This plate is the foot of the adapter that joins a demolition grapple to its excavator. It is bolted down on the grapple's housing.

- It lies on a housing plate 444 x 420 mm and 20 mm thick. Datum: the centre of that plate.
- Fourteen M16 bolts: x = ±40, ±120 and ±200 at y = ±187, and two at x = ±204, y = 0. Washers are 30 mm across.
- Two upright plates, 25 mm thick, are welded on top from y = 135 to 160 on each side. They carry a 654 x 490 mm plate, 60 mm above this one.
- The bolts are 65 mm long plus a 10 mm head. Their heads lie on top, and they must go in with the adapter complete, before it is lowered onto the housing.
- Load: 17 kNm of tipping in any direction, and 27 kN of weight.
- Outdoors; 120 a year.

The hard point is getting the bolts in. A bolt and its head measure 75 mm, and only 60 mm is free above, so round holes can't be filled from the top. Each bolt gets a slot 17.5 mm wide that runs out to the plate's edge, and it slides in sideways with its washer on.

The outline repeats the housing plate, 444 x 420 mm, so the faces match. When the tool tips sideways, one bolt row pulls 17 / 0.374 + 27 / 2 = 59 kN, 27 mm outside the upright. In 20 mm plate that bends the full 444 mm width to 59,000 x 27 / 29,600 = 54 MPa, well within S355. The slots end 18 mm short of the upright, which leaves that section whole and gives room for the seam.

It is one laser-cut blank with 10 mm corners, painted with its weldment. Open slots hold less well than holes against sideways knocks, so the bolts must be kept tight.

CAD program (FreeCAD, mm):

```python
"""Head plate."""

import FreeCAD as App
import Part
from FreeCAD import Vector

METRIC = {8: (1.25, 9, 13, 5.3, 8, 13), 10: (1.5, 11, 16, 6.4, 10, 16), 12: (1.75, 13.5, 18, 7.5, 13.3, 18), 16: (2, 17.5, 24, 10, 16.4, 24)}
CLEAR = {d: row[1] for d, row in METRIC.items()}
TOP_L = 444
TOP_W = 420
HEAD_BOLT_Y, HEAD_BOLT_PITCH, HEAD_BOLT_END = 187, 80, 204
HEAD_BOLTS = [((k - 2.5) * HEAD_BOLT_PITCH, side * HEAD_BOLT_Y) for side in (-1, 1) for k in range(6)] + [(-HEAD_BOLT_END, 0), (HEAD_BOLT_END, 0)]
HEAD_T = 20


def bolt_way(x, y):
    """The direction, in degrees, in which a head bolt's slot runs out to the edge."""
    return (90 if y > 0 else -90) if y else (0 if x > 0 else 180)


def bolt_slot(x, y):
    """The cutter for one head bolt's slot, round at the bolt and open at the edge."""
    r = CLEAR[16] / 2
    arc = Part.Arc(Vector(0, r, 0), Vector(-r, 0, 0), Vector(0, -r, 0)).toShape()
    sides = Part.makePolygon([Vector(0, -r, 0), Vector(40, -r, 0), Vector(40, r, 0), Vector(0, r, 0)])
    slot = Part.Face(Part.Wire([arc] + sides.Edges)).extrude(Vector(0, 0, HEAD_T))
    place = App.Placement(Vector(x, y, 0), App.Rotation(Vector(0, 0, 1), bolt_way(x, y)))
    return slot.transformed(place.toMatrix())


head = Part.makeBox(TOP_L, TOP_W, HEAD_T, Vector(-TOP_L / 2, -TOP_W / 2, 0))
head = head.makeFillet(10, [e for e in head.Edges if abs(e.BoundBox.ZLength - HEAD_T) < 0.01])
head = head.cut([bolt_slot(*p) for p in HEAD_BOLTS])

result = head
Part.show(result)
```
